This part encloses the sensor head on a robot's mast, and carries a stop button and an antenna. Datum: the mast's top, on its axis.

- Floor plate: 118.5 x 106.5 mm, 10 mm high, from 95.25 mm ahead to 23.25 mm behind. M3 threads 5 mm up: in each side 69 and 3 mm ahead, and in the middle of the rear.
- Lidar: axis 61 mm ahead; body 65 mm square, its top 40 mm up; a 48 mm collar to 45 mm. Its dome looks out all round above that, and it gives off 6.5 W.
- Stop button, 28 mm right of centre and 4 mm behind the axis: 16 mm keyed thread, 24 mm deep, with a 36 mm head rising 12 mm.
- Antenna, 16 mm left on the same line: 12 mm thread, 40 mm across, rising 17 mm.
- Inside its rim the floor plate is 3 mm thick. Under the button it has a window for the leads, centred on the axis, 28 mm long and 66 mm across.
- 120 a year.

The lidar needs height and the controls must stay out of its sight, so the top has a step. In front it is 44 mm high, which leaves 2.5 mm over the lidar's body and lets the collar through a 49 mm hole. Behind, it drops to 29 mm. The button then ends at 41 mm, below the dome; the antenna ends at 46 mm and hides only the dome's lowest millimetre. The button's back ends 5 mm up, 2 mm above the level of the plate's 3 mm floor and over its window, through which the leads go down.

The cover is one blank of 1.5 mm DC01, laser cut and folded six times: four bends along the stepped top, and one for each side. The sides lap the front, step and rear with 0.2 mm gaps and are not welded. Their free edges can spring over the floor plate, and five M3 screws then draw them in.

Eight slots in each side, 20 x 2.5 mm, let out the lidar's heat. The button's hole has a keyway, because its head is twisted to release it.

The model, in CadQuery:

```python
"""Head cover."""

import cadquery as cq

SKIN_T, SKIN_R = 1.5, 1  # folded covers: sheet and inside radius
SEAM = 0.2  # gap where the sides lap the other walls
MAST_W = 110
MAST_D = 50
MAST_X = -295
HEAD_FRONT, HEAD_STEP_X, HEAD_H, HEAD_STEP_H = -392, -312, 44, 29
HEAD_SCREW_X, HEAD_SCREW_Z = (-364, -298), 5
VENTS, VENT_PITCH, VENT_W, VENT_H, VENT_AT = 8, 5, 2.5, 20, (-358, 22)
LIDAR_X = -356
LIDAR_COLLAR_D = 48
KNOB_X, STOP_Y, ANTENNA_Y = -291, 28, -16
STOP_D = 16
ANTENNA_D = 12
PANEL_PLAY, PANEL_KEYWAY = 0.3, {16: (1.7, 17.9), 22: (3.2, 24.1)}  # IEC 60947-5-1: the keyway's width, and the size over hole and keyway
PASS = {3: 3.4, 4: 4.5, 5: 5.5, 6: 6.6, 8: 9, 10: 11, 12: 13.5}
SIDES = (-1, 1)


def slab(x0, x1, y0, y1, z0, z1):
    return cq.Workplane("XY").box(abs(x1 - x0), abs(y1 - y0), abs(z1 - z0)).translate(((x0 + x1) / 2, (y0 + y1) / 2, (z0 + z1) / 2))


def panel_hole(x, y, z, d, t):
    """The hole for a panel device, with the way for the key that keeps it from turning."""
    hole = cq.Workplane("XY").circle((d + PANEL_PLAY) / 2).extrude(-t)
    if d in PANEL_KEYWAY:
        width, overall = PANEL_KEYWAY[d]
        hole = hole.union(slab(-width / 2, width / 2, d / 2 - 1, overall - (d + PANEL_PLAY) / 2, 0, -t))
    return hole.translate((x, y, z))


def bent(path, t, r):
    """The section of a sheet whose middle follows path, with square bends of inside radius r."""
    points = [cq.Vector(*p) for p in path]
    ways = [(b - a).normalized() for a, b in zip(points, points[1:])]
    lefts = [cq.Vector(-w.y, w.x) * (t / 2) for w in ways]
    shifts = [lefts[0], *(a + b for a, b in zip(lefts, lefts[1:])), lefts[-1]]
    outline = [(p - s).toTuple() for p, s in zip(points, shifts)] + [(p + s).toTuple() for p, s in zip(points, shifts)][::-1]
    section = cq.Sketch().polygon([*outline, outline[0]])
    for p, s, a, b in zip(points[1:], shifts[1:], ways, ways[1:]):
        inward = s * a.cross(b).z
        for corner, radius in ((p - inward, r + t), (p + inward, r)):
            section = section.reset().vertices(cq.selectors.NearestToPointSelector(corner.toTuple())).fillet(radius)
    return section.reset()


t, bend = SKIN_T, SKIN_T + SKIN_R
front, step, rear, half = HEAD_FRONT - MAST_X, HEAD_STEP_X - MAST_X, MAST_D / 2, MAST_W / 2

path = [(front + t / 2, 0), (front + t / 2, HEAD_H - t / 2), (step - t / 2, HEAD_H - t / 2), (step - t / 2, HEAD_STEP_H - t / 2), (rear - t / 2, HEAD_STEP_H - t / 2), (rear - t / 2, 0)]
cover = cq.Workplane("XZ").placeSketch(bent(path, t, SKIN_R)).extrude(half - t - SEAM, both=True)
for s in SIDES:  # corner reliefs
    cover = cover.cut(slab(front, step, s * (half - bend), s * half, HEAD_H - bend, HEAD_H))

path = [(t / 2 - half, 0), (t / 2 - half, HEAD_H - t / 2), (half - t / 2, HEAD_H - t / 2), (half - t / 2, 0)]
cover = cover.union(
    cq.Workplane("YZ", origin=(front + bend, 0, 0)).placeSketch(bent(path, t, SKIN_R)).extrude(step - front - 2 * bend)
)
for s in SIDES:  # the sides lap the front, the step and the back
    cover = cover.union(slab(front, step, s * (half - t), s * half, 0, HEAD_H - bend))
    cover = cover.union(slab(step, rear, s * (half - t), s * half, 0, HEAD_STEP_H))

vents = (
    cq.Workplane("XZ")
    .center(VENT_AT[0] - MAST_X, VENT_AT[1])
    .rarray(VENT_PITCH, 1, VENTS, 1)
    .slot2D(VENT_H, VENT_W, 90)
    .extrude(half, both=True)
)
lidar_hole = cq.Workplane("XY", origin=(LIDAR_X - MAST_X, 0, HEAD_H)).circle((LIDAR_COLLAR_D + 1) / 2).extrude(-t)
side_screws = (
    cq.Workplane("XZ")
    .pushPoints([(x - MAST_X, HEAD_SCREW_Z) for x in HEAD_SCREW_X])
    .circle(PASS[3] / 2)
    .extrude(half, both=True)
)
rear_screw = cq.Workplane("YZ", origin=(rear, 0, HEAD_SCREW_Z)).circle(PASS[3] / 2).extrude(-t)

cover = (
    cover.cut(vents)
    .cut(lidar_hole)
    .cut(panel_hole(KNOB_X - MAST_X, STOP_Y, HEAD_STEP_H, STOP_D, t))
    .cut(panel_hole(KNOB_X - MAST_X, ANTENNA_Y, HEAD_STEP_H, ANTENNA_D, t))
    .cut(side_screws)
    .cut(rear_screw)
)

result = cover
```
